- The running surface of a robot's drive wheel, 101.6 mm in diameter, on carpet.
- It sits on a polycarbonate rim 25.4 mm wide. The rim is 87.4 mm across at its middle and tapers by 1 degree a side towards both faces.
- Load 172 N. In a skid it passes 190 N along or across the floor.
- The wheel also turns on the spot under load, which scrubs the surface.
- It must not creep round the rim or peel off.
- Nothing may stand out past the rim's two faces.
- 400 a year; simple tooling can be paid for.

Grip, scrubbing and no creep point to a tough elastomer joined to the rim over its whole surface. TPU moulded directly over the polycarbonate does that without glue or screws. The bond covers about 2π × 43.6 × 25.4 = 7,000 mm², and a skid puts 190 × 50.8 / 43.6 = 221 N on it: 0.03 MPa.

The tread is 7.1 mm thick at the middle. Grooves 2.2 mm deep leave 4.9 mm beneath them, so the rim stays covered as the blocks wear down.

Two rows of 18 blocks give edges that bite into carpet. The rows are staggered by half a pitch, so one row's block meets the floor beside the other's groove and the wheel runs more smoothly. Each groove widens from 6 mm at the middle to 10 mm at the face, which lets each mould half draw straight off sideways.

CAD program (FreeCAD, mm):

```python
"""Tread."""

import math
import FreeCAD as App
import Part
from FreeCAD import Vector

WHEEL_D = 101.6
WHEEL_W = 25.4
DRAFT = 1
RIM_R = 43.7
BLOCKS, BLOCK_H, NOTCH_WIDE, NOTCH_NARROW, NOTCH_TURN = 18, 2.2, 10, 6, 13

ORIGIN, X_AXIS, Z_AXIS = Vector(0, 0, 0), Vector(1, 0, 0), Vector(0, 0, 1)


def tan(angle):
    return math.tan(math.radians(angle))


def half_section(outer, inner):
    points = [Vector(r, 0, z) for r, z in [*inner, *reversed(outer)]]
    return Part.Face(Part.makePolygon(points + points[:1]))


def drafted(radius, half, way=1):
    """A wall with draft from its middle, z = 0, to both ends: (radius, z) from one end to the other."""
    end = radius - way * half * tan(DRAFT)
    return [(end, -half), (radius, 0), (end, half)]


half, radius = WHEEL_W / 2, WHEEL_D / 2

corners = [
    Vector(0, -NOTCH_NARROW / 2, 0),
    Vector(0, NOTCH_NARROW / 2, 0),
    Vector(0, NOTCH_WIDE / 2, half),
    Vector(0, -NOTCH_WIDE / 2, half),
]
notch = Part.Face(Part.makePolygon(corners + corners[:1])).extrude(Vector(radius + 1, 0, 0))
core = Part.makeCylinder(radius - BLOCK_H, 2 * WHEEL_W, Vector(0, 0, -WHEEL_W))
core.rotate(ORIGIN, Z_AXIS, 180)  # keeps the seam out of the notch floor
notch = notch.cut(core)

tread = half_section([(radius, -half), (radius, half)], drafted(RIM_R, half)).revolve(ORIGIN, Z_AXIS, 360)
notches = []
for row in (0, 1):
    turned = notch.rotated(ORIGIN, X_AXIS, row * 180)
    for i in range(BLOCKS):
        angle = NOTCH_TURN + row * 180 / BLOCKS + i * 360 / BLOCKS
        notches.append(turned.rotated(ORIGIN, Z_AXIS, angle))
tread = tread.cut(notches)

result = tread
Part.show(result)
```
